One hydraulic cylinder turns the cross shaft that clamps and releases the sheet in a folding machine, and this lever links the two. From the shaft's axis, the cylinder's 25 mm pin runs at a radius of 100 mm, in a bush of 32 mm outside diameter and 60 mm length, and swings from 74 degrees in front of straight down to 46 degrees behind it; the rod's fork is 62 mm wide inside, the bed's underside is 45 mm above the axis, and the shaft is ground to 69.92 mm and slid in from the end. The cylinder pulls with up to 27.7 kN, so the shaft sees up to 27.7 × 0.1 = 2770 N m, and less in the other direction; 150 a year are needed.

The torque has to pass from a 70 mm shaft into a lever without slack. At the shaft's surface it is 2770 / 0.035 = 79 kN. Two keys of 20 × 12 × 56 mm share it: 39.6 kN / (4.5 × 56 mm) = 157 MPa each. One alone would see 314 MPa, close to what C45 bears.

The bed leaves room for a hub radius of only 44 mm on top, which is 9 mm of wall and just 4 mm over a keyway. So the hub is thickened toward the arm, and the keyways lie there, 45 degrees to each side of it. About 20 mm of steel remain over each, enough for an M8 set screw that holds the key tight.

The lever is 60 mm thick, for the keys' length and 1 mm of play on each side in the fork. The eye keeps 10 mm round the bush. The outline is flame cut from plate, and both seats are bored in one set-up to keep them parallel. The hub passes under the bed with only 45 − 44 = 1 mm to spare, and a flame-cut edge in 60 mm plate can be further out than that. So the hub's round is cut 3 mm too large and milled to size in the same set-up, true to the bore.

The model, in FreeCAD:

```python
"""Crank. Two keys drive the shaft, each under a set screw, where the hub is thick"""

import FreeCAD as App
import Part
from FreeCAD import Vector

SIDES = (-1, 1)
SHAFT_D = 70
SHAFT_PLAY = 0.08
CRANK_KEY_W = 20
CRANK_KEY_ROOF = SHAFT_D / 2 + 4.9
CRANK_KEY_ANGLE = 45
CRANK_R = 100
CRANK_T = 60
PIN_SEAT = 32
X = Vector(1, 0, 0)
CRANK_KEYS = [
    App.Placement(Vector(), App.Rotation(X, 180 + s * CRANK_KEY_ANGLE)) for s in SIDES
]


def mirrored(half):
    """A whole outline from its half at positive u."""
    return half + [(-u, v) for u, v in reversed(half)]


t = CRANK_T / 2

outline = [Vector(-t, y, z) for y, z in mirrored([(25, -CRANK_R - 7), (46, -31)])]
web = Part.Face(Part.makePolygon(outline + outline[:1])).extrude(X * CRANK_T)
rounds = [
    Part.makeCylinder(r, CRANK_T, Vector(-t, 0, z), X)
    for z, r in ((0, 44), (-18, 48), (-CRANK_R, 26))
]
piece = web.multiFuse(rounds).removeSplitter()

# The bore is turned so that its seam falls in a keyway
bore = Part.makeCylinder((SHAFT_D - SHAFT_PLAY + 0.02) / 2, CRANK_T, Vector(-t, 0, 0), X)
piece = piece.cut(bore.transformed(CRANK_KEYS[0].toMatrix()))
piece = piece.cut(Part.makeCylinder(PIN_SEAT / 2, CRANK_T, Vector(-t, 0, -CRANK_R), X))

for place in CRANK_KEYS:
    key = Part.makeBox(
        CRANK_T, CRANK_KEY_W, CRANK_KEY_ROOF, Vector(-t, -CRANK_KEY_W / 2, 0)
    )
    screw = Part.makeCylinder(4, SHAFT_D)
    piece = piece.cut(key.transformed(place.toMatrix()))
    piece = piece.cut(screw.transformed(place.toMatrix()))

result = piece.removeSplitter()
Part.show(result)
```
